A child turns the toy on by sliding this knob, the only control on it, with a fingertip. It moves a bought slide switch whose lever is 3 mm square, travels 3 mm sideways and stands 5.3 mm out from the switch's plate, which is the datum. The shell's wall lies from 1.4 to 3.0 mm above the plate, with a round-ended slot 11.5 mm long and 5.7 mm high; the head's skin outside is 8.5 mm above the plate at the slot's middle. The knob is put in from inside, before the switch. It must not come out when a child pries at it, and should not be knocked on in the post. The toy sells 100,000 a year.

The knob has to be held without a fastener, so it is trapped between shell and switch. A flange 7.5 mm high and 1.2 mm thick lies behind the 5.7 mm slot and overlaps it by 0.9 mm above and below. It has 0.1 mm of play to the plate and to the wall, enough to slide without rattling much.

The part that shows is 7.5 × 5.3 mm with round ends. With 3 mm of travel it uses 10.5 mm of the slot and stops 0.5 mm short of either end, so the switch sets the stops. Its top is 7 mm above the plate, 1.5 mm below the skin at the slot's middle, where packing is less likely to push it.

A square socket, 5.3 mm deep, fits over the lever and leaves a 1.6 mm cap. The knob is moulded in ABS, with 1° of draft on the part that shows and a 1 mm radius round the top for the finger. ABS shrinks on to the socket's core, and parallel sides would drag on it for all 5.3 mm as the knob is pushed off. So the socket has 0.5° of draft a side: it is 3.1 mm square at its floor and 3.2 mm at its mouth.

The model, in CadQuery:

```python
"""Switch knob. y points out of the shell, and the switch's plate lies at y = 22; the knob slides along x."""

import cadquery as cq

WALL = 1.6
GAP = 0.1  # between mouldings that nest
DRAFT = 1
SOCKET_DRAFT = 0.5  # a side, so that the socket comes off its core
SWITCH_FLOOR = 25
KNOB = (7.5, 5.3)
KNOB_TOP = 29
SWITCH_PLATE_Y = 22
SWITCH_LEVER = 3

back = SWITCH_PLATE_Y + GAP
back_plane = cq.Plane(origin=(0, back, 0), xDir=(1, 0, 0), normal=(0, 1, 0))

knob = (
    cq.Workplane(back_plane)
    .slot2D(*KNOB)
    .extrude(KNOB_TOP - back, taper=DRAFT)
    .faces(">Y")
    .edges()
    .fillet(1)
)

# flange behind the shell
flange = (
    cq.Workplane(back_plane)
    .rect(KNOB[0], KNOB[1] + 2.2)
    .extrude(SWITCH_FLOOR - WALL - GAP - back)
    .edges("|Y")
    .fillet(1)
)

# the socket's mouth; it narrows to its floor
socket = (
    cq.Workplane(back_plane)
    .rect(SWITCH_LEVER + 2 * GAP, SWITCH_LEVER + 2 * GAP)
    .extrude(5.3, taper=SOCKET_DRAFT)
)

result = knob.union(flange).cut(socket)
```
